A four-pole shaded-pole motor drives a laboratory stirrer at 1,550 rpm and must start unaided. This part carries its winding and its magnetic flux. Positions are from the shaft's axis.

- Winding: 120 V, 60 Hz across four coils in series, each of 210 turns of 0.53 mm wire, needle-wound in place. The needle needs a 2.4 mm lane.
- Rotor: 43.8 mm across and 30.5 mm long, with a 0.35 mm air gap.
- Housing: a tube of 82 mm bore, entered front end first. The part must stay tight in it against 0.154 N m.
- Two 4.17 mm through bolts pass 35.5 mm either side of the axis.
- A closed copper ring goes round part of each pole's trailing tip, centred 27° past the pole's centreline. It has a 3 x 2 mm section and a 5 x 32.1 mm opening, and is peened from the bore side until it is 1.6 mm thick.
- Yearly need: 3,000.

Solid iron would heat up from eddy currents at 60 Hz, so I stack 61 stamped sheets of 0.5 mm M400-50A, interlocked in the die.

Each coil takes 30 V, so the peak flux is 30 / (4.44 x 60 x 210) = 0.54 mWb. A 15 mm pole neck carries it at 0.54 / (15 x 30.5) = 1.2 T. The outer ring carries half, at about 1.4 T where it is thinnest, 6.5 mm. The bolt holes sit behind two poles, where the flux divides.

Two notches in each trailing tip leave a tooth 4.85 mm wide at the bore and 3.6 mm at its root, so a peened ring can't come off. The pole shoe ends under the ring's outer leg. Iron beyond it would leak flux to the next pole. Under the leading tip the gap is 0.4 mm wider, which helps the ring to shift the field.

The outside is ground to 82.08 mm for a press fit, with a 1.5 mm lead-in at the front.

The model, in build123d:

```python
"""Stator."""

from math import radians, tan
from build123d import *

SHEET = 1
POLES = 4
STACK = 30.5
STATOR_BORE = 44.5
STEP_ANGLE, STEP_DEPTH = 24, 0.4  # a wider gap under each pole's leading tip helps the shading ring
LEAD_IN_L, LEAD_IN = 1.5, 0.3  # along the axis and radially, at the front end
NECK = 15
POLE_TIP = (20, 17.9)
SLOT_MOUTH = 3
SLOT_BACK = 27.5
HALF_SLOT = [POLE_TIP, (26.5, NECK / 2), (32.7, NECK / 2)]
SLOT, SLOT_RADII = [*HALF_SLOT, (SLOT_BACK, SLOT_BACK), *[(y, x) for x, y in HALF_SLOT[::-1]]], [1, 1, 27, 1, 1]
SHADE_ANGLE = 27
SHADE_FLOOR = 24.2
SHADE_TOOTH = 5
SHADE_BAR = 3
SHADE_T = 2
DOVETAIL = 18
DOVETAIL_X = 22
SHADE_CUTBACK = 1.5  # the shoe ends behind the ring, so that no flux leaks past it to the next pole
MOTOR_D = 84
FRAME_BORE = MOTOR_D - 2 * SHEET
STATOR_D = FRAME_BORE + 0.08
STUD_X = 35.5
STUD_HOLE = 4.5


def slot_outline():
    with BuildSketch() as slot:
        with BuildLine():
            FilletPolyline(SLOT, radius=SLOT_RADII)
            Line(SLOT[-1], SLOT[0])
        make_face()
    return slot.sketch


stock = 0

slot, depth = slot_outline(), SHADE_FLOOR - DOVETAIL_X
with BuildSketch() as notches:
    with Locations((SHADE_FLOOR, 0)), GridLocations(0, SHADE_TOOTH + SHADE_BAR, 1, 2):
        Rectangle(3 * SHADE_T, SHADE_BAR + 0.15, align=(Align.MAX, Align.CENTER))
        Trapezoid(SHADE_BAR + 2 * depth * tan(radians(DOVETAIL)), depth, 90 - DOVETAIL, rotation=90, align=(Align.CENTER, Align.MIN))
    Circle(SHADE_FLOOR, mode=Mode.INTERSECT)
with BuildPart() as stator:
    with BuildSketch():
        Circle(STATOR_D / 2 + stock)
        Circle(STATOR_BORE / 2, mode=Mode.SUBTRACT)
        with PolarLocations(0, POLES):
            add(slot, mode=Mode.SUBTRACT)
        with PolarLocations(STATOR_BORE / 2, POLES, 180 / POLES), Locations((0, 0), (0, -SHADE_CUTBACK)):
            Rectangle(10, SLOT_MOUTH, mode=Mode.SUBTRACT)
        with PolarLocations(0, POLES, SHADE_ANGLE):
            add(notches.sketch, mode=Mode.SUBTRACT)
        with GridLocations(2 * STUD_X, 0, 2, 1):
            Circle(STUD_HOLE / 2, mode=Mode.SUBTRACT)
    extrude(amount=STACK / 2, both=True)
    if not stock:
        front = stator.faces().sort_by(Axis.Z)[-1]
        chamfer(front.outer_wire().edges(), LEAD_IN, LEAD_IN_L, reference=front)
    for k in range(POLES):
        with BuildSketch(Plane.XZ.rotated((0, 0, 360 / POLES * (k - 0.5)))), Locations((STATOR_BORE / 2, 0)):
            Rectangle(2 * STEP_DEPTH, STACK)
        revolve(axis=Axis.Z, revolution_arc=STEP_ANGLE, mode=Mode.SUBTRACT)

result = stator.part
```
